A disc brake's uppermost rotor, a 0.5 mm spring-steel diaphragm, has to be clamped flat to the stack below it. This part sits on top and spreads the force of six M4 screws, which stand on a 31 mm circle, every 60°.

Measure from the joint's axis and the rotor's upper face. The rotor's spring slots begin at 21.55 mm radius and must stay free to flex. A 20 mm pilot on the axis rises 0.5 mm above the rotor in one joint and 4.5 mm in the other. The same part must serve both. A 6 mm adjusting screw stands in the middle and must stay reachable.

Overhead, a pressure plate's roof is 5.5 mm up and comes down as much as 0.6 mm with wear. Nothing, screw heads included, may touch it. The rotor brings in 18 N m. Dry, with some lining dust; 60 pieces a year.

Six screws pressing straight on 0.5 mm steel would dimple it, so a stiff ring goes between. If one face took the whole 18 N m by friction, it would need 18 / (0.15 × 0.0155) = 7.7 kN, or 1.3 kN a screw. That is modest for M4, but the countersinks bear on narrow lands, so I choose 7075-T6.

The outside is 42.5 mm, which ends 0.3 mm short of the slots and supports the diaphragm right up to them. The bore is 20.1 mm: it slips over the pilot and leaves the adjuster free.

At 4.5 mm thick the ring leaves 1 mm under the roof, and 0.4 mm when worn. Raised heads would hit, so the holes are countersunk, with about 2.3 mm of straight hole left under each cone.

It is turned and bored, faced to thickness in soft jaws so that both faces are parallel, and then drilled.

The part in build123d (millimetres):

```python
"""Clamp ring."""

import math
from functools import cache
from build123d import *

CLEAR = {2: 2.4, 2.5: 2.9, 3: 3.4, 4: 4.5, 5: 5.5}
SUNK_HEAD = 2.24  # ISO 10642, times the thread
LANDS = 6
LAND_START = 30
SHOULDER_D = 42.5
PILOT_D = 20
PILOT_PLAY = 0.1
HUB_SCREW_R = 15.5
CLAMP_RING_T = 4.5
Z = Vector(0, 0, 1)
DOWN, UP = (Align.CENTER, Align.CENTER, Align.MAX), (Align.CENTER, Align.CENTER, Align.MIN)


def polar(r, angle):
    return Vector(r * math.cos(math.radians(angle)), r * math.sin(math.radians(angle)))


def spot(x, y, z, out=Z):
    """The mouth of a hole, and the place of its screw: +z points out of the work."""
    return Plane((x, y, z), z_dir=out).location


def ring_of(r, angles, z, out=Z):
    return [spot(polar(r, a).X, polar(r, a).Y, z, out) for a in angles]


def drilled(spots, d, depth, lead=0.0):
    with Locations(*spots):
        Cylinder(d / 2, depth, align=DOWN, mode=Mode.SUBTRACT)
        if lead:
            Cone(d / 2, d / 2 + lead, lead, align=DOWN, mode=Mode.SUBTRACT)


def countersunk(spots, size, depth):
    drilled(spots, CLEAR[size], depth, lead=(SUNK_HEAD * size - CLEAR[size]) / 2)


LAND_ANGLES = [LAND_START + 360 * k / LANDS for k in range(LANDS)]


def hub_spots(z):
    return ring_of(HUB_SCREW_R, LAND_ANGLES, z)


def hub_ring(t, sunk=False):
    """One of the rings between which six screws clamp the rotors to hub and link plate"""
    with BuildPart() as p:
        Cylinder(SHOULDER_D / 2, t, align=UP)
        Hole((PILOT_D + PILOT_PLAY) / 2)
        countersunk(hub_spots(t), 4, t) if sunk else drilled(hub_spots(t), CLEAR[4], t)
    return p.part


@cache
def make_clamp_ring():
    return hub_ring(CLAMP_RING_T, sunk=True)


result = make_clamp_ring()
```
